A toothed belt on top of a robot's forearm drives the wrist. It needs a cover that keeps dust and splashes out (IP54) and fingers away.

Datum: the driven pulley's axis, y toward the motor; heights from the cover's bearing face, in mm.

- Pulley flanges are 36 across and reach 12 high, at y = 0 and y = 175. The second moves 3 either way to tension the belt. Their screw heads reach 14.2 high.
- The forearm has a recess 3.8 below its top: radius 53.4 round the datum, then straight sides to a square end at y = 229 with corners of 10.9. A squeezed gasket takes 0.8 of the depth.
- Eight M3 threads, 8 deep: (±34.6, −34.6), (±48.5, 50), (±48.5, 120), (±48.5, 217).
- The rim should lie flush with the forearm's top behind the recess. The lip round the sides is 1.5 lower.
- 300 a year.

The rim's thickness follows from the recess: 3.8 mm less 0.8 mm of gasket leaves a 3 mm flange that ends flush. It stands 0.9 mm clear of the recess all round.

Over the pulleys rises one long hump with a round end at each pulley. Its roof inside is at 15.5 mm, 1.3 mm above the screw heads. At the height of the pulley flanges the room is still 22 mm in radius at the driven end and about 27 mm at the motor end, so the 3 mm of belt adjustment fits.

A sand casting in A356 gives hump and flange in one piece without a press die. The hump's walls slope well beyond what the pattern needs to draw, and they are about 4 mm thick. Only the underside is faced, then eight plain 3.4 mm holes are drilled. A low oval pad stands on the top near the driven end.

CAD program (build123d, mm):

```python
"""Belt cover. z = 0 is its bearing face; the driven pulley's axis stands at x = 0, y = -740, and the motor lies toward +y."""

import functools
import math
from typing import NamedTuple
from build123d import *

FOREARM_LENGTH = 740
Y = Vector(0, 1, 0)
Z = Vector(0, 0, 1)
STOCK = 3  # on larger castings; this cover's underside has COVER_STOCK
DRAFT = math.tan(math.radians(1.2))
DRILL_POINT = 0.5 / math.tan(math.radians(70))
CLEARANCE = {3: 3.4, 4: 4.5, 5: 5.5, 6: 6.6, 8: 9, 10: 11, 16: 18}
COUNTERBORE = {3: 6.5, 4: 8, 5: 10, 6: 11, 8: 15, 10: 17.5}


def box(u0, v0, u1, v1, r):
    """The corner circles of a rounded rectangle."""
    return [(u0 + r, v0 + r, r), (u1 - r, v0 + r, r), (u1 - r, v1 - r, r), (u0 + r, v1 - r, r)]


def square(side, r, u=0, v=0):
    return box(u - side / 2, v - side / 2, u + side / 2, v + side / 2, r)


def normals(circles):
    """The outward direction of the straight run that leaves each circle."""
    return [math.atan2(b[1] - a[1], b[0] - a[0]) - math.acos((a[2] - b[2]) / math.dist(a[:2], b[:2])) for a, b in zip(circles, circles[1:] + circles[:1])]


def inset(circles, by, least=1.0):
    """The same outline moved inward; no corner gets tighter than least."""
    if len(circles) == 1:
        return [(*circles[0][:2], circles[0][2] - by)]
    ways, moved = normals(circles), []
    for k, (u, v, r) in enumerate(circles):
        half = (ways[k] - ways[k - 1]) % math.tau / 2
        back = max(least - (r - by), 0) / math.cos(half) if r > 0 else 0
        moved.append((u - back * math.cos(ways[k] - half), v - back * math.sin(ways[k] - half), max(r - by, least) if r > 0 else r - by))
    return moved


def band(circles, plane=Plane.XY):
    """The outline of lines and arcs round circles (u, v, r), anticlockwise; r = 0 is a sharp corner, a negative r a hollow one."""
    if len(circles) == 1:
        return plane * Wire.make_circle(circles[0][2], Plane((*circles[0][:2], 0)))
    ways, edges = normals(circles), []
    rim = lambda c, a: (c[0] + c[2] * math.cos(a), c[1] + c[2] * math.sin(a))
    for k, c in enumerate(circles):
        sweep = (ways[k] - ways[k - 1]) % math.tau - (math.tau if c[2] < 0 else 0)
        if c[2]:
            edges.append(Edge.make_three_point_arc(rim(c, ways[k - 1]), rim(c, ways[k] - sweep / 2), rim(c, ways[k])))
        edges.append(Edge.make_line(rim(c, ways[k]), rim(circles[(k + 1) % len(circles)], ways[k])))
    return plane * Wire(edges)


def prism(plane, circles, start, end):
    return Solid.extrude(Face(band(circles, plane.offset(start))), plane.z_dir * (end - start))


def tapered(plane, *levels):
    """A solid ruled through (height, circles) levels."""
    return Solid.make_loft([band(circles, plane.offset(height)) for height, circles in levels], ruled=True)


def drafted(plane, circles, *ends, draft=DRAFT, edge=0, least=1.0):
    """A prism that is widest on the plane and leans in toward one end or two; edge rounds their rims."""
    solid = tapered(plane, *sorted([(0, circles)] + [(end, inset(circles, abs(end) * draft, least)) for end in ends]))
    rims = [e for e in solid.edges() if any(abs(plane.to_local_coords(e @ 0.5).Z - end) < 1e-3 for end in ends)]
    return solid.fillet(edge, rims) if edge else solid


def spun(at, way, profile):
    """A solid of revolution from (radius, distance along way) points."""
    plane = Plane(at, z_dir=way)
    return Solid.revolve(Face(Wire.make_polygon([plane.from_local_coords((r, 0, z)) for r, z in profile])), 360, Axis(at, way))


def circle(pcd, count, start=None):
    """Points on a bolt circle; they straddle the u axis unless start says otherwise."""
    angles = [math.radians((180 / count if start is None else start) + 360 * k / count) for k in range(count)]
    return [(pcd / 2 * math.cos(a), pcd / 2 * math.sin(a)) for a in angles]


def grid(us, vs):
    return [(u, v) for u in us for v in vs]


def pm(value, middle=0):
    return middle - value, middle + value


def on(plane, points, level=0):
    return [plane.from_local_coords((u, v, level)) for u, v in points]


PLAN = Plane.XY


class Drilled(NamedTuple):
    """Holes that start at the points and run along way. depth is that of the full diameter, or of the thread."""

    name: str
    points: list
    way: Vector
    d: float
    depth: float
    pitch: float = 0
    head: tuple = ()  # counterbore: diameter, depth
    reamed: bool = False
    lead: float = 0

    @property
    def drill(self):
        return round(self.d - self.pitch + 0.01, 1) if self.pitch else round(self.d - 0.2, 1) if self.reamed else self.d

    @property
    def drilled_depth(self):
        return self.depth + (2.5 * self.pitch if self.pitch else 1.0 * self.reamed)

    def solids(self):
        mouth = [(self.d / 2 + self.lead, 0), (self.d / 2, self.lead)] if self.lead else [(self.d / 2, 0)]
        top = [(self.head[0] / 2, 0), (self.head[0] / 2, self.head[1]), (self.d / 2, self.head[1])] if self.head else mouth
        pilot = [(self.drill / 2, self.depth), (self.drill / 2, self.drilled_depth)] if self.drill < self.d else []
        profile = [(0, 0), *top, (self.d / 2, self.depth), *pilot, (0, self.drilled_depth + self.drill * DRILL_POINT)]
        return [spun(p, self.way, profile) for p in self.points]

    def threads(self):
        return [{"male": False, "d": self.d, "pitch": self.pitch, "from": tuple(p), "to": tuple(p + self.way * self.depth)} for p in self.points if self.pitch]


class Bored(NamedTuple):
    """A round seat or face. cored: the hole that is there already; over: metal that stands above its mouth."""

    name: str
    at: Vector
    way: Vector
    d: float
    depth: float
    cored: float = 0
    lead: float = 0
    over: float = 0
    fit: bool = False

    def solids(self):
        r = self.d / 2
        above = [(r + self.lead, -self.over)] if self.over or not self.lead else []
        mouth = [(r + self.lead, 0), (r, self.lead)] if self.lead else []
        return [spun(self.at, self.way, [(0, -self.over), *above, *mouth, (r, self.depth), (0, self.depth)])]


class Milled(NamedTuple):
    """A face or pocket: all that stands within the outline, up to height above the plane, is cut away."""

    name: str
    plane: Plane
    outline: list
    height: float

    def solids(self):
        return [prism(self.plane, self.outline, 0, self.height)]


class Ring(NamedTuple):
    """A face between two radii, cut free for height along way."""

    name: str
    at: Vector
    way: Vector
    inner: float
    outer: float
    height: float

    def solids(self):
        return [spun(self.at, self.way, [(self.inner, 0), (self.outer, 0), (self.outer, self.height), (self.inner, self.height)])]


def cleared(name, points, way, d, depth, sunk=0):
    """Clearance holes for screws of size d, counterbored by sunk."""
    return Drilled(name, points, way, CLEARANCE[d], depth, head=(COUNTERBORE[d], sunk) if sunk else ())


def faced(name, at, way, height=STOCK + 1, size=700):
    """A face at the outside of a casting; way points out of the metal."""
    return Milled(name, Plane(at, z_dir=way), square(size, 40), height)


def machine(*features):
    """Cuts the faces and seats, and then the holes."""
    for kind in ((Milled, Ring), Bored, Drilled):
        if cuts := [solid for feature in features if isinstance(feature, kind) for solid in feature.solids()]:
            add(cuts, mode=Mode.SUBTRACT)


COVER_STOCK = 2
J5_BELT_CENTRES = 175
J5_MOTOR = Plane((0, J5_BELT_CENTRES - FOREARM_LENGTH, 50), x_dir=Y, z_dir=Z)
J5_COVER_FLANGE, J5_COVER_REAR = 3, -512
J5_COVER_OUTLINE = [(0, -FOREARM_LENGTH, 52.5), (42.5, J5_COVER_REAR - 10, 10), (-42.5, J5_COVER_REAR - 10, 10)]
J5_COVER_SCREWS = [(u, v - FOREARM_LENGTH) for u, v in circle(98, 4)[2:]] + grid(pm(48.5), (-690, -620, J5_COVER_REAR - 11))
J5_Y = J5_MOTOR.origin.Y
J5_HUMP_ROWS = [(-COVER_STOCK, [(0, -740, 32), (0, J5_Y - 2, 41)]), (19, [(0, -740, 23), (0, J5_Y - 1, 27)])]  # to cover the pulleys
J5_RIDGE_ROWS = [(15, [(0, -722, 19), (0, -700, 19)]), (21, [(0, -721, 17), (0, -701, 17)])]
BELT_COVER_CUTS = dict(rim=faced("rim", (0, -620, 0), -Z, 8), screws=cleared("cover screws", on(PLAN, J5_COVER_SCREWS), Z, 3, J5_COVER_FLANGE + 1))


@functools.cache
def belt_cover_skin():
    with BuildPart() as skin:
        add(tapered(PLAN, *J5_HUMP_ROWS))
        fillet(skin.edges().group_by(Axis.Z)[-1], 3)
        add(tapered(PLAN, *J5_RIDGE_ROWS))
        fillet(skin.edges().group_by(Axis.Z)[-1], 1.5)
        add(drafted(PLAN.offset(-COVER_STOCK), J5_COVER_OUTLINE, COVER_STOCK + J5_COVER_FLANGE))
    return skin.part


def belt_cover_room():
    with BuildPart() as room:
        add(tapered(PLAN, (-COVER_STOCK, inset(J5_HUMP_ROWS[0][1], 4)), (15.5, inset(J5_HUMP_ROWS[1][1], 2.5))))
    return room.part


with BuildPart() as cover:
    add(belt_cover_skin())
    add(belt_cover_room(), mode=Mode.SUBTRACT)
    machine(*BELT_COVER_CUTS.values())

result = cover.part
```
